Mount a driverless truck's drive electronics on its 8 mm steel bulkhead and lead their heat into it; there is no fan.

Positions are (right, up) in mm from the lower left of four M8 bulkhead threads. The others are at (530, 0), (0, 370) and (530, 370).

- Traction controller (405, 310): M6 at ±95, ±60
- Steering controller (190, 330): M5 at ±63
- Fuses (190, 70), (190, 122), (190, 242): M5 at ±56
- Main contactor (190, 180): M5 at ±37
- Charging contactor (92, 130): M5 at ±37, upright
- Battery plug: M5 at (25, 115), (25, 145)
- Cable clamps: M5 at (398, 182), (442, 182); M6 at (260, 195)
- Terminals (426, 55): M4 at ±117.25

Room reaches from -32 to 560 across and from -73 to 391 up, except for the charging leads' grommet, 42 mm across, at (20, -47). 150 a year.

The heat comes from two controllers and has to spread before it crosses into steel, which conducts poorly. So the plate is aluminium, 12 mm thick, and lies flat on the bulkhead over its whole 570 x 410 mm. It weighs 570 x 410 x 12 x 2.7e-6 = 7.6 kg; steel would be nearly three times that.

Lying flat also means there is no room for nuts behind. Every device screws into a tapped hole, and 12 mm gives an M6 thread twice its diameter. Only the four corner holes are clearance holes, 9 mm for M8, so the plate can be fitted out on the bench and then hung as one piece.

The outline is laser-cut with 8 mm corners, and the holes are drilled and tapped.

CAD program (OpenSCAD, mm):

```openscad
// Controller plate, seen from the devices' side. The brief's datum, the lower left M8 thread, is at (-360, 350) here; the bulkhead is at z = 0.

$fn = 96;

BUNDLE_HOLES = [[-22, 0], [22, 0]];
BUNDLE_AT = [60, 532];
HOSE_SCREW = 20;
PANEL_T = 12;
PANEL_X = [-380, 190];
PANEL_Z = [330, 740];
PANEL_R = 8;
PANEL_BOLTS = [for (x = [PANEL_X[0] + 20, PANEL_X[1] - 20], z = [PANEL_Z[0] + 20, PANEL_Z[1] - 20]) [x, z]];
TRACTION_AT = [45, 660];
SERVO_DRIVE_AT = [-170, 680];
CONTACTOR_AT = [-170, 530];
FUSE_AT = [-170, 420];
SERVO_FUSE_AT = [-170, 592];
PLUG_AT = [-335, 520];
CHARGE_FUSE_AT = [-170, 472];
CHARGE_CONTACTOR_AT = [-268, 480];
TRACTION_HOLES = [for (x = [-95, 95], y = [-60, 60]) [x, y]];
SERVO_DRIVE_HOLES = [[-63, 0], [63, 0]];
CONTACTOR_HOLES = [[-37, 0], [37, 0]];
FUSE_HOLES = [[-56, 0], [56, 0]];
PLUG_HOLES = [[0, -25], [0, -55]];
WAY_PITCH = 3.5;
STRIP_FUSE_W = 8;
STRIP_RELAY_W = 22;
BAY_PLUGS = [
    ["feed", 2], ["main contactor", 4], ["charging contactor", 4], ["battery", 6], ["horn", 2],
    ["return", 2], ["scanner", 4], ["brake", 2], ["camera", 3], ["status lamp", 2], ["hood", 7],
    ["traction", 6], ["pressure", 4], ["pump contactor", 2], ["height", 5]
];

function sum(v, i = 0) = i < len(v) ? v[i] + sum(v, i + 1) : 0;

STRIP_W = WAY_PITCH * sum([for (plug = BAY_PLUGS) plug[1]]) + STRIP_FUSE_W + STRIP_RELAY_W;
STRIP_AT = [66, 405];
LOOM_CLAMP_AT = [-80, 545];
CLEAR_M8 = 9;
SIDES = [-1, 1];

function shifted(places, by) = [for (p = places) p + by];

// The two screw holes of a flanged module.
function ears(width) = [for (s = SIDES) [s * (width / 2 + 6), 0]];

PANEL_SCREWS = concat(
    shifted(SERVO_DRIVE_HOLES, SERVO_DRIVE_AT),
    shifted(CONTACTOR_HOLES, CONTACTOR_AT),
    shifted(FUSE_HOLES, FUSE_AT),
    shifted(FUSE_HOLES, SERVO_FUSE_AT),
    shifted(FUSE_HOLES, CHARGE_FUSE_AT),
    shifted([for (hole = CONTACTOR_HOLES) [hole[1], hole[0]]], CHARGE_CONTACTOR_AT)
);

module field(u, v, r) {
    translate([u[0], v[0]])
        offset(r = r) offset(delta = -r)
            square([u[1] - u[0], v[1] - v[0]]);
}

module holes(d, places) {
    for (p = places)
        translate(p) circle(d = d);
}

module plate() {
    linear_extrude(height = PANEL_T)
        difference() {
            field(PANEL_X, PANEL_Z, PANEL_R);
            holes(CLEAR_M8, PANEL_BOLTS);
            holes(6, concat(shifted(TRACTION_HOLES, TRACTION_AT), shifted([[-HOSE_SCREW, 0]], LOOM_CLAMP_AT)));
            holes(5, concat(PANEL_SCREWS, shifted(PLUG_HOLES, PLUG_AT), shifted(BUNDLE_HOLES, BUNDLE_AT)));
            holes(4, shifted(ears(STRIP_W), STRIP_AT));
        }
}

plate();
```
